Each end of a model car's steering servo has a plastic ear that is screwed to the chassis. We want something between ear, screws and chassis that keeps vibration out and stays on the servo when it is unscrewed.

Measured from the servo's middle and the ear's underside:
- the ear is 18 mm wide and 2.5 thick, and its tip is at 27.25;
- two slots, 4.6 across, are centred at 24.75 and 10 apart; each is open to the tip through a mouth of 3.4;
- a rib about 2 wide runs along the ear's top, up to 3.4 high as far as 24.5, and up to 4.2 high as far as 21.3;
- M3 screws pass through both slots.

The horn's push, up to 52 N, reaches the chassis through four such screws. Water and grit are usual. 60,000 are needed a year, fitted by hand without tools.

One rubber block wraps the ear, so that no screw or chassis face touches the plastic. It is compression moulded in NBR, with a side core in the ear's own form making the pocket.

Inside, two sleeves fill the slots. They are 4.6 mm outside with a 3 mm hole, which leaves 0.8 mm of rubber round each screw. Pushed on from the tip, they squeeze through the 3.4 mm mouths and snap in; that is the whole fastening.

The block is 7 x 20.2 x 5.6 mm. It puts 1.1 mm of rubber under the ear, 2 mm above it and about 1 mm beyond its tip. The rib lies in a groove with about 1 mm of rubber over it, and a notch 3 mm wide clears the rib's high root.

The part in build123d (millimetres):

```python
"""Mounting block, in its place on the ear at +X.

X and Y are measured from the servo's middle, Z from the servo's base, 28 below the ear's underside.
"""

from functools import cache
from math import radians, tan
from build123d import *

CASE_L = 40
LOWER_SEAM, UPPER_SEAM = 2.2, 24
DRAFT = 0.5
TAPER = (UPPER_SEAM - LOWER_SEAM) * tan(radians(DRAFT))  # by which the draft narrows each side up to the upper seam
WALL = 1.2
MOUNT_L, MOUNT_W = 49.5, 10
EAR_SPAN, EAR_W, EAR_Z, EAR_T = 54.5, 18, 28, 2.5
EAR_HOLE_D, EAR_MOUTH, EAR_R = 4.6, 3.4, 0.5  # open slots
RIB_W, RIB_ROOT_X, RIB_ROOT_Z = 2.1, 21.3, 32.2
RIB_X, RIB_Z = 24.5, 31.4  # the rib's low part
BLOCK_X, BLOCK_L, BLOCK_W, BLOCK_Z, BLOCK_H, BLOCK_R = 21.2, 7, 20.2, 26.9, 5.6, 1
BLOCK_RIM_T, BLOCK_STEP, BLOCK_EDGE_R, BLOCK_HOLE_D, BLOCK_NOTCH_W = 1.3, 0.3, 0.25, 3, 3
UP = (Align.CENTER, Align.CENTER, Align.MIN)


def level(z):
    return Plane.XY.offset(z)


def slope(height, angle=DRAFT):
    return height * tan(radians(angle))


def rod(d, z0, z1, places=((0, 0),), draft=0, mode=Mode.ADD):
    """Upright cylinders in the part being built, d across at z0 and narrowing toward z1 by the draft."""
    height = abs(z1 - z0)
    ends = (d / 2, d / 2 - slope(height, draft))[::1 if z1 > z0 else -1]
    with Locations(*[(x, y, min(z0, z1)) for x, y in places]):
        if draft:
            Cone(*ends, height, align=UP, mode=mode)
        else:
            Cylinder(d / 2, height, align=UP, mode=mode)


@cache
def ear():
    """The mounting ear at +X, with two open slots and a stepped rib."""
    root = CASE_L / 2 - TAPER - WALL
    with BuildPart() as lug:
        with BuildSketch(level(EAR_Z)) as outline:
            with Locations((root, 0)):
                Rectangle(EAR_SPAN / 2 - root, EAR_W, align=(Align.MIN, Align.CENTER))
            with Locations((MOUNT_L / 2, -MOUNT_W / 2), (MOUNT_L / 2, MOUNT_W / 2)):
                Circle(EAR_HOLE_D / 2, mode=Mode.SUBTRACT)
                Rectangle(EAR_HOLE_D, EAR_MOUTH, align=(Align.MIN, Align.CENTER), mode=Mode.SUBTRACT)
            fillet(outline.vertices().group_by(Axis.X)[-1], EAR_R)
        extrude(amount=EAR_T, taper=1)
        with BuildSketch(level(EAR_Z + EAR_T)):
            with Locations(((root + RIB_X) / 2, 0)):
                SlotOverall(RIB_X - root, RIB_W - 0.3)
        extrude(amount=RIB_Z - EAR_Z - EAR_T, taper=10)
        with BuildSketch(level(EAR_Z + EAR_T)):
            with Locations((root, 0)):
                Rectangle(RIB_ROOT_X - root, RIB_W, align=(Align.MIN, Align.CENTER))
        extrude(amount=RIB_ROOT_Z - EAR_Z - EAR_T, taper=1)
    return lug.part


@cache
def make_mounting_block():
    """Slips over an ear; its two sleeves snap into the ear's slots."""
    top, middle = BLOCK_Z + BLOCK_H, BLOCK_X + BLOCK_L / 2
    holes = [(MOUNT_L / 2, -MOUNT_W / 2), (MOUNT_L / 2, MOUNT_W / 2)]
    with BuildPart() as block:
        with BuildSketch(level(top)) as rim:
            with Locations((middle, 0)):
                Rectangle(BLOCK_L, BLOCK_W)
            fillet(rim.vertices().group_by(Axis.X)[-1], BLOCK_R)
        extrude(amount=-BLOCK_RIM_T)
        with BuildSketch(level(BLOCK_Z)) as body:
            with Locations((middle + BLOCK_STEP / 2, 0)):
                Rectangle(BLOCK_L - BLOCK_STEP, BLOCK_W - 2 * BLOCK_STEP)
            fillet(body.vertices().group_by(Axis.X)[-1], BLOCK_R)
        extrude(amount=BLOCK_H - BLOCK_RIM_T)
        rod(BLOCK_HOLE_D, BLOCK_Z, top, holes, mode=Mode.SUBTRACT)
        fillet(block.faces().sort_by(Axis.Z)[-1].edges() + block.faces().sort_by(Axis.Z)[0].edges(), BLOCK_EDGE_R)
        add(ear(), mode=Mode.SUBTRACT)
        with Locations((RIB_ROOT_X + 0.3, 0, EAR_Z + EAR_T)):
            Box(2, BLOCK_NOTCH_W, BLOCK_H, align=(Align.MAX, Align.CENTER, Align.MIN), mode=Mode.SUBTRACT)
    return block.part


result = make_mounting_block()
```
